A six-rotor drone has a plastic hull that cannot carry its arms. This part links each arm's socket to a metal ring in the middle of the hull. Distances run along the arm from the point where all six arms meet.

- Ring: a 38.2 mm bore through two walls, from 66 to 71 and from 89 to 94 mm, with a 3 mm pin hole from above at 70.7.
- Socket: its tail reaches in from 229 to 197 mm and is turned to suit this part. It has a 3 mm pin hole from below at 222.
- The hull's bore round it is 40.5 mm.
- Two power leads of 4.5 mm and a 3 mm cable pass through, and the socket's tail has a 32 mm bore.
- Flight load: 155 N upward at 884 mm.
- On two of the six, a hard landing adds 1,650 N upward at 313 mm.
- 720 a year.

The load is bending and the leads want the middle, so this is a tube. The ring's bore sets 38 mm outside, with 0.1 mm all round for adhesive. Only the wall is left to choose.

The landing decides it. At the ring's outer face, 1,650 N × 219 mm is 361 N m. With a 1.2 mm wall the section modulus is 1,237 mm³, so the tube bears 292 MPa; the flight load, to which the landing adds, gives 99 more, 391 in all. 7075-T6 yields near 500, so plain bending is safe; the peak at the seat's edge is higher and needs a drop test. Shear is the tighter limit. The ring's two walls stand 23 mm apart, middle to middle, so between them the landing puts 15.9 kN across the tube, and the flight load 5.3 kN more. That is 306 MPa in its flanks, and 7075-T6 yields in shear near 290: as drawn, the tube misses its load here. The wall must grow to 1.5 mm, which brings the shear down to 247 MPa. The bore is then 35 mm, and the socket's tail, turned to 34.8 mm, keeps 1.4 mm round its passage. The drop test must cover this place too. A softer 6061 tube, yielding near 275, would bend.

The bore of 35.6 mm leaves the socket's tail a wall of its own round its 32 mm passage. Drawn tube is sawn to 165 mm, from 64 to 229, so it passes right through the ring's seat and stops at the socket's shoulder. One jig drills both 3.05 mm holes, each through one wall only, and so clocks the socket to the ring.

The model, in build123d:

```python
"""Spar."""

from build123d import *

DOWEL_SLIP = 3.05
SPAR_START, SPAR_WALL, CENTRE_PIN_S = 64, 1.2, 70.7
COLLAR_S = 280
SPAR_STOP = -51
SOCKET_PIN_X = -58
TUBE_D = 38
SPAR_BORE = TUBE_D - 2 * SPAR_WALL
Z = Vector(0, 0, 1)


def rod(start, way, d, length):
    return Solid.make_cylinder(d / 2, length, Plane(start, z_dir=way))


def cut(*tools):
    add(list(tools), mode=Mode.SUBTRACT)


SPAR_END = COLLAR_S + SPAR_STOP
SPAR_PINS = [(CENTRE_PIN_S, 1), (COLLAR_S + SOCKET_PIN_X, -1)]  # place along the arm; above or below

with BuildPart() as part:
    with BuildSketch(Plane.YZ.offset(SPAR_START)):
        Circle(TUBE_D / 2)
        Circle(SPAR_BORE / 2, mode=Mode.SUBTRACT)
    extrude(amount=SPAR_END - SPAR_START)
    cut(*[rod((s, 0, 0), Z * side, DOWEL_SLIP, TUBE_D) for s, side in SPAR_PINS])

result = part.part
```
